This part joins a wafer robot's lift carriage to the two guide blocks on its right-hand rail. Sizes are in mm: x and y from the turning axis, heights from the top of the carriage's deck.
- Deck and cross web end at x 78.5, tapped M5: deck at y −40, 0, 40, height −7.5; web at y 52, heights −30 and −95.
- Guide blocks: faces at x 90.5, tapped M4 on a 26 square, centred on y 0 at heights −40 and −160. Leave 0.5 for shims.
- A limit sensor's dog sits on the outer face, with M3 screws at y −45.5, heights −82 and −98.
- At the bottom of the travel, a 15 mm buffer at x 84.25, y 0 meets the part at height −201.
- The screw's peak thrust, 2,100 N, acts 98 behind the rails. Half of that moment is 103 N m, or 860 N at each block.
- 300 a year.

Deck and guide blocks leave 12 mm between them. With 0.5 mm kept for shims, the cheek is 11.5 mm thick.

The screws go in from both sides. Those for deck and web enter from outside, where their heads are sunk 5.3 mm into the face. The guide blocks cover the outer face, so their M4 screws enter from inside, sunk 4.3 mm.

The upper part is 118 mm wide, to reach the web's screws at y = 52 and the dog at y = −45.5. Below the web nothing is left but the lower block and the buffer, so the outline tapers to a toe 44 mm wide. The toe ends 201 mm below the deck's top, where the buffer meets it.

Between the two blocks a window of 56 × 50 mm saves weight. Beside it stand two strips about 31 mm wide. Sharing 860 N, each bends with 430 × 25 / (11.5 × 31² / 6) = 6 MPa.

The cheek is milled from 6061-T6 plate in two set-ups, one for each face.

The part in build123d (millimetres):

```python
"""Right cheek."""

from functools import cache
from build123d import *

LIFT_STROKE, LIFT_RAISED = 340, 40  # the column stands 40 above its lowest working place
OVERTRAVEL = 5  # from each end of that stroke to the buffers, with the limit sensors half way
CLEARANCE = {2: 2.4, 3: 3.4, 4: 4.5, 5: 5.5, 8: 9}
COUNTERBORE = {3: 6, 4: 8, 5: 9.5, 8: 14}
HEAD_SINK = 0.3  # cap heads lie this far under the face
BODY_H = 605
BASE_T = 14
TOP_T = 20
TOP_Z = BODY_H - TOP_T
BLOCK_HOLES = 26
BLOCK_Z = (110, 230)
BUFFER_H = 10
SENSOR_Y = -45.5
SENSOR_HOLES = 16
DOG_Z = 180
CHEEK_T, CHEEK_HALF, CHEEK_KNEE_Z, CHEEK_TOE = 11.5, 59, 150, 22
LIFT_RANGE = (-LIFT_RAISED - OVERTRAVEL, LIFT_STROKE - LIFT_RAISED + OVERTRAVEL)
CHEEK_Z = BASE_T + BUFFER_H - LIFT_RANGE[0]
DECK_T = 15
DECK_TOP = TOP_Z - BUFFER_H - LIFT_RANGE[1]
DECK_Z = DECK_TOP - DECK_T
DECK_SCREW_Y = (-40, 0, 40)
WEB_Y = 52
WEB_SCREW_Z = (175, 240)
PLUG_BRACKET_SCREWS = [(0, 97), (0, 123)]  # in the left cheek
IN_FACE = (Align.CENTER, Align.CENTER, Align.MAX)
CUT = Mode.SUBTRACT


def grid(w, h, at=(0, 0)):
    return [(at[0] + a * w / 2, at[1] + b * h / 2) for a in (-1, 1) for b in (-1, 1)]


def facing(at, way):
    """A place on a face, with z pointing out of it."""
    return Plane(at, z_dir=way).location


def drill(places, d, depth):
    """Holes into the face at each place; a tapped one has its thread's size."""
    with Locations(*places):
        Cylinder(d / 2, depth, align=IN_FACE, mode=CUT)


def counterbore(places, m, through):
    drill(places, CLEARANCE[m], through)
    drill(places, COUNTERBORE[m], m + HEAD_SINK)


SIDES = (-1, 1)
SENSOR_SCREWS = [(s * SENSOR_HOLES / 2, 0) for s in SIDES]
CHEEK_SCREWS = [(y, DECK_Z + DECK_T / 2) for y in DECK_SCREW_Y] + [(WEB_Y, z) for z in WEB_SCREW_Z]
BLOCK_SCREWS = [p for z in BLOCK_Z for p in grid(BLOCK_HOLES, BLOCK_HOLES, (0, z))]


def on_sides(points, side, x, z0=0):
    """Places on the face at side * x that looks outward, from points (y, z)."""
    return [facing((side * x, y, z - z0), (side, 0, 0)) for y, z in points]


def cheek(side):
    """Joins the deck to two guide blocks; x = 0 is its inner face, and z = 0 the end of its toe, 201 under the deck's top.
    The heights in the constants count from the underside of the robot's base, where the deck's top is at 270."""
    half = [(CHEEK_TOE, CHEEK_Z), (CHEEK_HALF, CHEEK_KNEE_Z), (CHEEK_HALF, DECK_TOP)]
    with BuildPart() as p:
        with BuildSketch(Plane.YZ):
            Polygon(*[(y, z - CHEEK_Z) for y, z in half + [(-y, z) for y, z in reversed(half)]], align=None)
            with Locations((0, sum(BLOCK_Z) / 2 - CHEEK_Z)):
                RectangleRounded(56, 50, 10, mode=CUT)
        extrude(amount=CHEEK_T, dir=(side, 0, 0))
        counterbore(on_sides(CHEEK_SCREWS, side, CHEEK_T, CHEEK_Z), 5, CHEEK_T)
        counterbore(on_sides(BLOCK_SCREWS, -side, 0, CHEEK_Z), 4, CHEEK_T)
        if side > 0:
            drill(on_sides([(SENSOR_Y, DOG_Z + dz) for dz, _ in SENSOR_SCREWS], side, CHEEK_T, CHEEK_Z), 3, 9)
        else:
            drill(on_sides(PLUG_BRACKET_SCREWS, -side, 0, CHEEK_Z), 3, 9)
    return p.part


@cache
def make_right_cheek():
    return cheek(1)


result = make_right_cheek()
```
